We need a cover for the base of a floor-standing flask stirrer. It hides a welded steel frame and its rubber feet, and catches spills of water, ethanol and acetone. The stand is wiped with 70% ethanol.

Take the centre of the frame's top face as datum. The frame is 466.4 mm square and 20 mm thick, and the floor is 31 mm below datum. The feet are 38 mm across, right in the corners. The column's cast foot stands on the cover and is bolted through it into M10 threads in the frame, 51 and 173 mm behind datum and 79 mm to either side. The frame carries all the load; the cover is only squeezed under the foot. The frame's left and right faces each have two M4 threads, 143 mm in front of and behind datum and 15 mm down.

Floor space is 520 mm square. We build 300 a year and can't pay for press tools.

The cover has to shed solvents and hide the frame, but carries nothing itself. Sheet of 304 stainless, 1 mm thick, does that unpainted. Laser cutting and folding need no press tool at 300 a year.

It is a shallow tray turned upside down, 470 mm square. Inside it measures 468 mm, which leaves 0.8 mm a side to drop it over a welded frame; a washer at each side screw fills that gap. The skirt is 29 mm deep overall. It covers the frame and most of the feet, and ends 3 mm above the floor, so the stand still rests on its rubber.

At the corners two flanges lap the ends of the other two with a 0.2 mm gap, so the seams need no weld. The skirt's long exposed edges are broken by 0.2 mm, because people wipe along them by hand. The folds alone leave a notch 2 mm square at each top corner, with sharp edges that can cut a hand and a way in for spills. So each notch is filled with TIG weld over a copper backing and dressed smooth, with its point taken off. The fill is 1 mm thick like the sheet, as one through the notch's full 2 mm would foul the frame's corner by 0.2 mm. Four 11 mm holes pass the M10 bolts and four 5 mm holes the M4 screws, which gives each 1 mm of play for the frame's tolerances.

CAD program (build123d, mm):

```python
"""Base skin, the way up it is used. The origin is the centre of its top face, 1 mm above the datum on the frame; +x points to the back, +z up."""

from build123d import *

CORNER_GAP = 0.2  # where folded flanges meet
BASE, SKIRT, SKIN_T, SKIN_EDGE = 470, 29, 1, 0.2  # the skirt's cut edges are broken by this much
BAR_T = 20
FOOT_H = 11
BASE_TOP = FOOT_H + BAR_T + SKIN_T
SKIRT_SCREW_X, SKIRT_SCREW_Z, SKIRT_HOLE = 143, 16, 5
COLUMN_X = 137
BOLT_X, BOLT_Y = (-86, 36), (-79, 79)
BOLTS = [(x, y) for x in BOLT_X for y in BOLT_Y]
BOLT_HOLE = 11


def facing(origin, way):
    return Location(Plane(origin=origin, z_dir=way))


SKIRT_SCREWS = [facing((x, s * BASE / 2, SKIRT_SCREW_Z), (0, s, 0)) for s in (-1, 1) for x in (-SKIRT_SCREW_X, SKIRT_SCREW_X)]


def folded_box(w, h, depth, t):
    """A sheet at z = 0 with four flanges folded up at a radius of t; those at +-x lap the ends of the others."""
    with BuildPart() as box:
        for plane, span, bend_l, wall_l in ((Plane.XZ, w, h - 4 * t, h), (Plane.YZ, h, w - 4 * t, w - 2 * (t + CORNER_GAP))):
            with BuildSketch(plane):
                with Locations((0, depth)):
                    RectangleRounded(span, 2 * depth, 2 * t)
                    RectangleRounded(span - 2 * t, 2 * depth - 2 * t, t, mode=Mode.SUBTRACT)
                Rectangle(span, 4 * t, mode=Mode.INTERSECT)
            extrude(amount=bend_l / 2, both=True)
            with BuildSketch(plane):
                with Locations((0, depth / 2 + t)), GridLocations(span - t, 1, 2, 1):
                    Rectangle(t, depth - 2 * t)
            extrude(amount=wall_l / 2, both=True)
    return box.part


def corner_weld():
    """Fills the notch between two bends, as thick as the sheet; the origin is where their axes cross, and the corner points to +x, +y and +z."""
    t, mitre = SKIN_T, Plane(origin=(0, 0, 0), z_dir=(1, -1, 0))
    point = 2 * t - SKIN_EDGE / 2  # meets the skirt's broken edge
    with BuildPart() as weld:
        with BuildSketch(Plane.XZ):
            Circle(2 * t)
            Circle(t, mode=Mode.SUBTRACT)
            Rectangle(3 * t, 3 * t, align=Align.MIN, mode=Mode.INTERSECT)
        extrude(amount=-3 * t)
        split(bisect_by=mitre)
        split(bisect_by=Plane(origin=(point, point, 0), z_dir=(-1, -1, -1)))  # dressed blunt
        mirror(about=mitre)
    return weld.part


with BuildPart() as skin:
    add(mirror(folded_box(BASE, BASE, SKIRT, SKIN_T), Plane.XY, mode=Mode.PRIVATE))
    rim = skin.edges().group_by(Axis.Z)[0].filter_by(lambda e: e.length > SKIRT)
    corners = skin.edges().filter_by(Axis.Z).filter_by(lambda e: e.length > SKIRT / 2 and abs(e.center().Y) > BASE / 2 - SKIN_T / 2)
    chamfer([*rim, *corners], SKIN_EDGE)
    with Locations(*[Rot(0, 0, a) * Pos(BASE / 2 - 2 * SKIN_T, BASE / 2 - 2 * SKIN_T, -2 * SKIN_T) for a in (0, 90, 180, 270)]):
        add(corner_weld())  # TIG, dressed smooth
    with Locations(*[(COLUMN_X + x, y) for x, y in BOLTS]):
        Hole(BOLT_HOLE / 2)
    with Locations(*[Pos(0, 0, -BASE_TOP) * screw for screw in SKIRT_SCREWS]):
        Cylinder(SKIRT_HOLE / 2, 3 * SKIN_T, mode=Mode.SUBTRACT)

result = skin.part
```
